On a rail-measuring trolley a motor-driven slide keeps a laser over the rail. This part fixes the finished slide to the leg, and sets its direction.

The leg's face and the slide's base face are vertical and meet at a right angle. Distances start at that corner; heights at the slide's centre line.
- Leg: M6 screws 27 and 62 mm from the corner, 13 mm above and below centre; Ø6 dowels at 27 and 62 mm, on centre.
- Slide base: M6 threads at 34 and 62 mm, 10 mm above and below centre.
- Height: within 43 mm of centre.
- Load: the slide weighs about 6 kg with its laser. If the laser strikes something, the drive pushes with 300 N along the slide, 122 mm from the base face.
- The slide must come off and return to the same place.
- Outdoors; 12 a year.

The right angle between the two faces sets the slide's direction, so both outer faces are milled in one setting. A bent plate wouldn't hold that angle as well. The part is an L of 6061-T6, with legs 72 long and 10 thick, and 44 high.

The collision load decides the thickness. At the first row of holes on the trolley's leg it bends the plate by 300 N × (0.122 + 0.027) m = 45 N·m. Between the holes 24.8 × 10 mm remains: 108 MPa, about two fifths of yield.

The inside corner has an 8.5 mm radius, which a normal cutter leaves. It ends 18.5 from the outer face. The nearest M6 head starts at 22, so it sits flat.

Two reamed Ø6 holes, 35 apart, take the dowels that bring the slide back to its place. The eight screw holes are Ø6.6 and only clamp.

CAD program (FreeCAD, mm):

```python
"""Slide bracket."""

import math
import FreeCAD as App
import Part
from FreeCAD import Vector

ARM_L, ARM_T, ARM_W, ARM_STATIONS, ARM_SCREWS, BASE_STATIONS, BASE_SCREWS = 72, 10, 44, (27, 62), (13, -13), (34, 62), (10, -10)  # length, thickness and height of both sides; then the holes on the trolley's leg (ARM) and on the slide's base (BASE)
CLEAR = {3: 3.4, 4: 4.5, 5: 5.5, 6: 6.6, 8: 9, 12: 13}
WEST = Vector(-1, 0, 0)
FORE = Vector(0, -1, 0)


def plain(d, length, along, spots):
    return [Part.makeCylinder(d / 2, length + 3, Vector(*at), along) for at in spots]


def reamed(d, depth, along, spots):
    return [Part.makeCylinder(d / 2, depth + 1, Vector(*at), along) for at in spots]


SLIDE_BRACKET_HOLES = (plain(CLEAR[6], ARM_T, WEST, [(0, -u, v) for u in ARM_STATIONS for v in ARM_SCREWS]) + reamed(6, ARM_T + 3, WEST, [(0, -u, 0) for u in ARM_STATIONS])
                       + plain(CLEAR[6], ARM_T, FORE, [(-u, 0, v) for u in BASE_STATIONS for v in BASE_SCREWS]))

z = -ARM_W / 2
r = 8.5
c = -ARM_T - r
m = c + r * math.sqrt(0.5)
start, middle, end = Vector(c, -ARM_T, z), Vector(m, m, z), Vector(-ARM_T, c, z)

outline = Part.Wire([
    Part.makePolygon([end, Vector(-ARM_T, -ARM_L, z), Vector(0, -ARM_L, z), Vector(0, 0, z),
                      Vector(-ARM_L, 0, z), Vector(-ARM_L, -ARM_T, z), start]),
    Part.Arc(start, middle, end).toShape(),
])
bracket = Part.Face(outline).extrude(Vector(0, 0, ARM_W))
bracket = bracket.cut(SLIDE_BRACKET_HOLES)

result = bracket
Part.show(result)
```
